This is the long middle piece of a picking robot's upper arm. It joins a hub at the shoulder to a yoke at the elbow, both of 316 stainless.

Measure from the shoulder axis. The hub's end face is at 38 mm and the yoke's at 272.5 mm. Each is 52 mm across and has a spigot 45.36 mm across and 3 mm long that reaches toward the other. The hub also has a 3 mm vent into the tube, and a plug is welded into it last. The outside must run through without a step.

The elbow, at 278.5 mm, carries 321 N across the arm at rated torque and 800 N at peak, plus up to 0.9 times as much sideways. The load reverses at every pick, for millions of picks. The arm swings over open food and is foamed and hosed daily, so no water may get inside. 180 a year.

The arm bends in every direction, so a round tube suits it, and it leaves no edges where food can settle. I use 316 like its neighbours and weld both ends. The hub's vent lets the hot air out meanwhile. Once its plug is welded in, the tube is closed, without glue or screws at its ends.

The tube is 52 mm outside with a 3.5 mm wall and 234.5 mm long. Its ends are bored to 45.4 mm, 3.5 mm deep, so that the spigots centre it and don't touch bottom before the faces meet.

The weak section is the bored end at the hub, with 5,780 mm³. At rated load 321 N × 240 mm gives 77 Nm there, or 13 MPa. With the full sideways share it is about 18 MPa, and 45 at peak. Those are low figures for a ground weld that reverses millions of times.

Stock tube is neither round nor even enough for a flush joint, so it is turned to size, one half at a time. After welding it is polished together with the yoke.

CAD program (CadQuery, mm):

```python
"""Arm tube, with z along it toward the elbow: z = 0 is its end at the hub, 38 mm from the shoulder axis."""

import math
import cadquery as cq

ARM_LENGTH = 280
ARM_D, ARM_START, BALL_DROP = 52, 38, 28.5
ARM_WALL = 3.5
ARM_SEAT_D = 45.4
ARM_SPIGOT = 3
YOKE_T = 12
ARM_REACH = math.sqrt(ARM_LENGTH ** 2 - BALL_DROP ** 2)
ARM_TUBE_L = ARM_REACH - YOKE_T / 2 - ARM_START


d = ARM_D
wall = ARM_WALL
length = ARM_TUBE_L
seat = ARM_SEAT_D
spigot = ARM_SPIGOT

seats = (
    cq.Workplane("XY")
    .pushPoints([(0, 0)])
    .circle(seat / 2)
    .extrude(spigot + 0.5)
    .union(
        cq.Workplane("XY", origin=(0, 0, length))
        .circle(seat / 2)
        .extrude(-(spigot + 0.5))
    )
)

tube = (
    cq.Workplane("XY")
    .circle(d / 2)
    .circle(d / 2 - wall)
    .extrude(length)
    .cut(seats)
)

result = tube
```
